This hub fixes a worm wheel to a shaft through a slip clutch. Heights are from the wheel's mid-plane.

The bronze wheel has a 12 mm bore and is 6 mm wide. On each side of it lies a friction washer, 28 × 12.1 × 1. Above come a keyed pressure plate 2 mm thick, disc springs 4.5 mm high in all with a 12.2 mm bore, and a self-locking M12 × 1 nut 7.6 mm high. The springs press with 950 N, and the clutch slips at up to 2 N·m. The wheel must be able to turn on the hub then.

The shaft is 8 mm, with a flat for an M4 set screw at −7.5. The hub stands at −13.5 on a bearing's inner ring, 10.6 mm outside. A shoulder on the shaft rests on the hub's top at 19. The room round it is 38 mm across. It runs in grease. Yearly need: 200.

The clutch stack sets the shape: a collar to press against, a stem to carry the parts and a thread to squeeze them. I turn all three from one bar of 303 stainless, so the collar's face is square to the stem, then mill the flats.

The collar is 28 mm across, matching the washers, and 7 mm thick, which gives the M4 set screw room and a long thread. Below it a 10.5 mm foot touches only the bearing's inner ring.

The stem is 11.96 mm under the wheel, so the bronze can turn on it when the clutch slips. From 6 mm up it carries the M12 × 1 thread, which ends 0.9 mm above the nut. Two flats, 10.5 mm apart, start half a washer's thickness below the pressure plate, so the plate is keyed over its full depth.

Over the 8 mm bore the flats leave 1.25 mm of wall. The 950 N pull on about 40 mm² is 24 MPa.

CAD program (CadQuery, mm):

```python
"""Wheel hub. The swing clutch's hub. Its stem ends in M12 x 1."""

import cadquery as cq

LEAD_IN = 0.3
SLIP = 0.02
B688 = (8, 16, 5, 10.6)
RING_SEAT = 10.5  # a shoulder that bears on the inner ring of a 688
SHAFT_D = 8
HOUSING_Z = -123
WORM_Z = -104.5
WHEEL_W = 6
FRICTION_T = 1
PRESSURE_T = 2
WHEEL_COLLAR_D = 28
WHEEL_COLLAR = 7
WHEEL_STEM = 12
WHEEL_FLATS = 10.5
WHEEL_STEM_END = 19


def stepped(steps, bore):
    """The half section of a turned piece, from (diameter, from, to) along z. Ends and the bore's mouths are chamfered."""
    points = []
    for k, (d, z0, z1) in enumerate(steps):
        low, high = (k == 0, k == len(steps) - 1)
        points += [(d / 2 - LEAD_IN, z0), (d / 2, z0 + LEAD_IN)] if low else [(d / 2, z0)]
        points += [(d / 2, z1 - LEAD_IN), (d / 2 - LEAD_IN, z1)] if high else [(d / 2, z1)]
    z0, z1, r = steps[0][1], steps[-1][2], bore / 2
    points += [(r + LEAD_IN, z1), (r, z1 - LEAD_IN), (r, z0 + LEAD_IN), (r + LEAD_IN, z0)]
    return cq.Workplane("XZ").polyline(points).close()


WHEEL_FOOT, WHEEL_SEAT = HOUSING_Z + B688[2] - WORM_Z, -WHEEL_W / 2 - FRICTION_T  # of the wheel's hub, from the worm's level
WHEEL_KEY, WHEEL_THREAD = (WHEEL_W + FRICTION_T) / 2, WHEEL_W / 2 + FRICTION_T + PRESSURE_T  # where its flats and its thread begin
WHEEL_HUB_STEPS = [
    (RING_SEAT, WHEEL_FOOT, WHEEL_SEAT - WHEEL_COLLAR),
    (WHEEL_COLLAR_D, WHEEL_SEAT - WHEEL_COLLAR, WHEEL_SEAT),
    (WHEEL_STEM - 2 * SLIP, WHEEL_SEAT, WHEEL_THREAD),
    (WHEEL_STEM, WHEEL_THREAD, WHEEL_STEM_END),
]
WHEEL_SCREW = WHEEL_SEAT - WHEEL_COLLAR / 2

two_flats = (
    cq.Workplane("XY", origin=(0, 0, WHEEL_KEY))
    .pushPoints([(0, side * (WHEEL_FLATS + WHEEL_STEM) / 2) for side in (-1, 1)])
    .rect(2 * WHEEL_STEM, WHEEL_STEM)
    .extrude(WHEEL_STEM_END - WHEEL_KEY)
)
tap = cq.Workplane("XZ", origin=(0, 0, WHEEL_SCREW)).circle(4 / 2).extrude(-WHEEL_COLLAR_D / 2)

hub = stepped(WHEEL_HUB_STEPS, SHAFT_D).revolve(360, (0, 0), (0, 1)).cut(two_flats).cut(tap)

result = hub
```
